In a walking toy, a carrier travels round an upright circle of 4 mm radius, which can face any way, so it moves up to 4 mm sideways from the middle and up and down by 4 mm each way, but it must not rotate. This part stops the rotation: it follows two 2 mm steel pins that hang from the carrier, 19 mm apart, and passes their side load to a sliding plate. Heights count from the two ribs that the part rests on, 6 mm apart and square to the line of the pins. The plate lies at 1.9 to 4.1 mm and has a slot 4.8 mm wide round each pin, running along the line between them. The pins' ends move between 6.9 mm below the ribs and 1.1 mm above; the carrier itself comes down to 7.5 mm. A jam can put 0.34 N m on the pair, about 18 N a pin. It runs dry or lightly greased indoors, and 100,000 are needed a year.

The pins must slide freely yet push sideways with 18 N each, so I join two bushes by a flat bar. Glass-filled nylon keeps the small section stiff, and one flat parting under the bar makes it a simple moulding.

The bar is 1.8 mm thick and stays just under the sliding plate. The bushes rise from it as 4.7 mm bosses, which run in the 4.8 mm slots. Pin and slot therefore push on each other at the same height, and the load does not tip the guide.

Each bore is 2.08 mm and 4.9 mm long. The bosses stand 0.8 mm above the plate, so even at the top of the stroke 3.8 mm of pin stays inside, 3.2 mm of it in the straight bore below the lead-in. The pins are entered blind at assembly, which is why each bore has a 0.6 mm lead-in at the top. The wall round the pin is 1.3 mm.

CAD program (CadQuery, mm):

```python
"""Carrier guide. The carrier's two pins plunge through its bushes, so that the carrier cannot turn. They push it level with the sliding plate's slots, so that it does not tip. Z is up, and the tops of the ribs that it rests on, the brief's zero, lie at Z = 26.5."""

import cadquery as cq

PLAY = 0.1
PIN = 2
RUN = 0.08  # all the play of a steel pin in its bore
PIN_FREE = PIN + RUN
GUIDE_POST = 9.5
GUIDE_LOW = 26.5
SLIDE_Z = (28.4, 30.6)
SLIDE_PEG = 4.7
GUIDE_POSTS = [(0, GUIDE_POST), (0, -GUIDE_POST)]

base_height = SLIDE_Z[0] - PLAY - GUIDE_LOW
peg_height = SLIDE_Z[1] + 0.8 - (SLIDE_Z[0] - PLAY)

guide = (
    cq.Workplane("XY", origin=(0, 0, GUIDE_LOW))
    .rect(4.4, 2 * GUIDE_POST)
    .extrude(base_height)
    .pushPoints(GUIDE_POSTS)
    .circle(3.5)
    .extrude(base_height)
    .faces(">Z")
    .workplane(origin=(0, 0, 0))
    .pushPoints(GUIDE_POSTS)
    .circle(SLIDE_PEG / 2)
    .extrude(peg_height)
    .faces(">Z")
    .edges()
    .chamfer(0.3)
    .faces(">Z")
    .workplane(origin=(0, 0, 0))
    .pushPoints(GUIDE_POSTS)
    .cskHole(PIN_FREE, PIN_FREE + 2 * 0.6, 90)
)

result = guide
```
